- Purpose: the upper layer of insulation between a heater at up to 160 °C and the floor of its case.
- It lies on a rigid insulating pad of 106 × 280 mm. Datum: centre of the pad's top.
- Screw heads under the heater reach down to z 5.1 mm.
- Four hexagonal posts, 8 mm across flats, pass through at (±40, ±125).
- An insulating collar hangs round the heated part above. Inside it measures 116 × 326 mm, and it reaches down to z 1, except at a notch for wires in its -x side: from y -63 to 93 it ends at z 17.
- A fuse holder stands beyond the pad's end, at y 150, from x 52 outward, with live tags from x 46. Its top is 0.7 mm below z 0, and it must be shielded from the heat.
- Needed: 1,000 a year.

Soft glass-fibre felt stands 160 °C with a wide margin and settles round whatever touches it. One stroke of a steel-rule die cuts the outline and the holes.

- At 5 mm thick it fills the space under the screw heads, which have 5.1 mm.
- The outline is 114 × 324 mm with rounded corners. It fits inside the collar with 1 mm to spare all round and overlaps it by 4 mm in height, to hold back warm air. Along the 156 mm notch there is no overlap: the collar ends 12 mm above the mat, and some warm air gets out there with the wires.
- The same outline runs 22 mm past each end of the pad. There it covers the fuse holder's tags and the inner end of its body.
- Four 10 mm holes clear the posts, which measure 9.2 mm over their corners. The posts keep the mat in place, so it needs no glue.

The part in OpenSCAD (millimetres):

```openscad
// Insulation mat.

$fn = 96;

BAY_W = 106;
BAY_L = 316;
OVERHANG = 1.5;
TRAY_W = BAY_W + 2 * OVERHANG;
TRAY_L = BAY_L + 2 * OVERHANG;
TRAY_R = 6.5;
POST_AT = [for (x = [-40, 40], y = [-125, 125]) [x, y]];
PAD_HOLE = 10;
MAT_T = 5;
MAT_OFF = 2.5;

// The outline that lies so far outside TRAY_W x TRAY_L, the floor of the heated part above (a tray).
module round_tray(off) {
    offset(r = TRAY_R + off)
        square([TRAY_W - 2 * TRAY_R, TRAY_L - 2 * TRAY_R], center = true);
}

// It reaches past the pad, over the fuse holder
linear_extrude(height = MAT_T)
    difference() {
        round_tray(MAT_OFF);
        for (p = POST_AT)
            translate(p) circle(d = PAD_HOLE);
    }
```
